- Seals the open back of a small switch box, worn on a belt, against its flat back plate.
- Room inside the box's rim: 33.8 x 47.8 mm, corners R8.
- Pressing faces, 1.3 mm from the plate when closed: a ledge 1.9 wide all round, and a 10 mm pad at each screw.
- Through each pad a 4.8 mm collar reaches the plate, at (±11.5, ±18) from the centre.
- IP55: rain and sweat.
- The box is opened now and then to change a switch.
- 500 a year.

A frame that only follows the ledge would be under 2 mm wide. It would stretch in the hand and slip off its seat. I leave the middle in and cut a whole sheet, which lies flat by itself and seals round the four screws as well.

The foam is a soft closed-cell EPDM sponge, 2 mm thick; open cells would soak up the rain at this squeeze, and neoprene gives off acid fumes under a laser. In the 1.3 mm gap it is squeezed by 35%, enough to follow a slightly uneven face without bowing the plate. The sheet is 33.6 by 47.6 mm with R7.8 corners, about 0.1 inside the rim, so it drops in without buckling. The holes are 5.0 mm over the 4.8 collars, which also locate it.

A laser cuts it from sheet, so there is no die to pay for.

The part in CadQuery (millimetres):

```python
"""Hip gasket."""

import cadquery as cq

SIDES = (1, -1)  # either side of the centre, in x and in y
HIP_UNIT = (38, 52, 30)
HIP_WALL = 2
HIP_SCREWS = [(a * 11.5, b * 18) for a in SIDES for b in SIDES]
HIP_GASKET_T = 2
HIP_COLLAR = 4.8


def hip_gasket():
    wide, high, _ = HIP_UNIT
    return (
        cq.Workplane("XY")
        .box(wide - 2 * HIP_WALL - 0.4, high - 2 * HIP_WALL - 0.4, HIP_GASKET_T)
        .edges("|Z")
        .fillet(7.8)
        .faces(">Z")
        .workplane(origin=(0, 0, 0))
        .pushPoints(HIP_SCREWS)
        .hole(HIP_COLLAR + 0.2)
    )


result = hip_gasket()
```
